The left half of a cover is needed for the motor end of a drone's arm, where it keeps spray and knocks off the motor's underside and leads while letting cooling air in. From the point where the rotor's upright axis crosses the arm's: two M4 posts end 46 mm to the left, 35 mm inboard and outboard, level with the arm; a spinning ring 110 mm across starts 38 mm up; a fixed round foot of 34 mm reaches 72 mm down; and a controller 64 mm wide, from 24 mm above to 51 mm below, begins 62 mm inboard. The halves meet on the arm's centre plane, with 80 mm of room to each side, and the yearly need is 80,000.

The cover carries no flight load but gets knocked, so tough unfilled PA6 suits it, 2.2 mm thick. Parting it on the arm's centre plane lets each half come on sideways after motor and leads are fitted, and lets it leave the mould without undercuts along the seam.

The body is round, 139 mm across at the waist, and narrows to 118 mm at its open top, 50 mm up. That leaves about 1.6 mm round the spinning ring. A neck reaches 11 to 17 mm over the controller's end, 2.8 mm clear of its side, to cover the phase leads. At the bottom a half-round notch of 35 mm diameter fits the foot.

At each post a well, about 9 mm wide at its mouth, leads in to a 2.2 mm floor, so an M4 screw clamps the shell directly on the post and its head lies sunk. Five slots of 5 x 13 mm low in the side let air up into the motor.

The part in build123d (millimetres):

```python
"""Pod shell left."""

import functools
import math
from build123d import *

LEFT = 1
RIGHT = -1
POD_SCREW_X, POD_POST = 35, 46
POD_WALL, POD_PROFILE = 2.2, [(0, -74), (32, -70, 14), (66, -38, 30), (69.5, -8, 3), (67.5, 21, 120), (59, 50)]  # radius, height, rounding; a crease runs round the waist
ESC_DEPTH = 45
CUT = Mode.SUBTRACT
UP = (0, 0, 1)
ALONG_X = Plane.YZ.location  # a sketch (y, z), extruded along X
ALONG_Y = Plane.XZ.location  # a sketch (x, z), extruded along -Y


def at(x=0, y=0, z=0, out=UP):
    """A place whose Z points along out."""
    return Plane((x, y, z), z_dir=out).location


def outline(points):
    """A sketch on XY through corners (x, y) or (x, y, radius)."""
    corners, turns = [Vector(p[0], p[1]) for p in points], []
    for k, p in enumerate(points):
        c = corners[k]
        a, b = (corners[k - 1] - c).normalized(), (corners[(k + 1) % len(points)] - c).normalized()
        radius, half = p[2] if len(p) > 2 else 0, math.radians(a.get_angle(b)) / 2
        turns.append((c + a * (radius / math.tan(half)), c + (a + b).normalized() * (radius / math.sin(half) - radius), c + b * (radius / math.tan(half))) if radius else (c,))
    edges = []
    for this, after in zip(turns, turns[1:] + turns[:1]):
        if len(this) == 3:
            edges.append(Edge.make_three_point_arc(*this))
        if (after[0] - this[-1]).length > 1e-6:
            edges.append(Edge.make_line(this[-1], after[0]))
    return Face(Wire(edges))


def oblong(length, width, radius=0, x=0, y=0):
    return [(x + i * length / 2, y + j * width / 2, radius) for i, j in ((-1, -1), (1, -1), (1, 1), (-1, 1))]


def prism(points, z0, z1, draft=0):
    """The outline at z0, extruded to z1; it narrows by the draft on the way."""
    sketch = Pos(0, 0, z0) * outline(points)
    if sketch.normal_at().Z * (z1 - z0) < 0:
        sketch = Pos(0, 0, z0) * outline(points[::-1])
    return Solid.extrude_taper(sketch, (0, 0, z1 - z0), draft) if draft else Solid.extrude(sketch, (0, 0, z1 - z0))


def turned(profile):
    """The outline (radius, z), revolved about Z."""
    return Solid.revolve(Plane.XZ * outline(profile), 360, Axis.Z)


def peg(d, z0, z1, draft=0):
    """A round of diameter d at z0 that narrows by the draft toward z1."""
    return turned([(0, z0), (d / 2, z0), (d / 2 - abs(z1 - z0) * math.tan(math.radians(draft)), z1), (0, z1)])


def within(line, wall):
    """The open line (x, y, radius), moved to its left by wall."""
    steps = [Vector(b[0] - a[0], b[1] - a[1]).normalized() for a, b in zip(line, line[1:])]
    moved = []
    for point, a, b in zip(line, steps[:1] + steps, steps + steps[-1:]):
        shift = Vector(-a.Y - b.Y, a.X + b.X) * (wall / (1 + a.dot(b)))
        moved.append((point[0] and point[0] + shift.X, point[1] + shift.Y, point[2] - wall if len(point) > 2 else 0))
    return moved


def pattern(shape, places, mode=Mode.ADD):
    """Adds or cuts a copy of the shape at each place."""
    add([place * shape for place in places], mode=mode)


PITCH = {2.5: 0.45, 3: 0.5, 4: 0.7, 5: 0.8, 6: 1, 8: 1.25, 10: 1.5}


def drilled(places, d, depth, **words):
    """Holes that go down the Z of each place; words: tap_depth for a thread of size d, ream=True for a fit."""
    return [dict(place=place, d=d, depth=depth, **words) for place in places]


def drill(holes):
    tools = []
    for hole in holes:
        d, depth, thread = hole["d"], hole["depth"], hole.get("tap_depth")
        core = (d - PITCH[d]) / 2 if thread else d / 2
        steps = [(d / 2, -thread), (core, -thread)] if thread else []
        tools.append(hole["place"] * turned([(0, 0.5), (d / 2, 0.5), *steps, (core, -depth), (0, -depth)]))
    add(tools, mode=CUT)


POD_POSTS = [at(x, side * POD_POST, 0, (0, side, 0)) for side in (LEFT, RIGHT) for x in (-POD_SCREW_X, POD_SCREW_X)]


@functools.cache
def pod_body(wall=0):
    """The pod's outside, or the room within a wall; its neck covers the end of the controller."""
    profile = within(POD_PROFILE, wall)
    (r0, z0, _), (r1, z1, _) = profile[-2:]
    top = [(r1 + (r1 - r0) / 4, z1 + (z1 - z0) / 4), (0, z1 + 10)] if wall else [(r1, z1), (0, z1 + 6)]
    neck = within([(0, -ESC_DEPTH - 11.5), (37, -ESC_DEPTH - 10, 8), (37, 27.5, 16), (0, 29)], wall)
    collar = ALONG_X * prism(neck + [(-y, z, r) for y, z, r in neck[2:0:-1]], -82, -20)
    if not wall:
        collar &= prism([(-79, 0), (-73, -40), (0, -40), (0, 40), (-73, 40)], -60, 40)
    return Rot(0, 0, -90) * turned(profile[:-1] + top) + collar


with BuildPart() as shell:
    add(pod_body())
    add(pod_body(POD_WALL), mode=CUT)
    add([place * peg(14.2, 20, 0, 2) & pod_body(POD_WALL / 2) for place in POD_POSTS[:2]])
    pattern(peg(9.4, 18, POD_WALL, 2), POD_POSTS[:2], CUT)
    drill(drilled([place * Pos(0, 0, POD_WALL) for place in POD_POSTS[:2]], 4.5, 4))
    add(peg(35, -60, -80), mode=CUT)
    add([ALONG_Y * prism(oblong(5, 13, 2, x, -46), -68, -46, 1.5) for x in (-18, -9, 0, 9, 18)], mode=CUT)  # air for the motor
    split(bisect_by=Plane.XZ, keep=Keep.BOTTOM)

result = shell.part
```
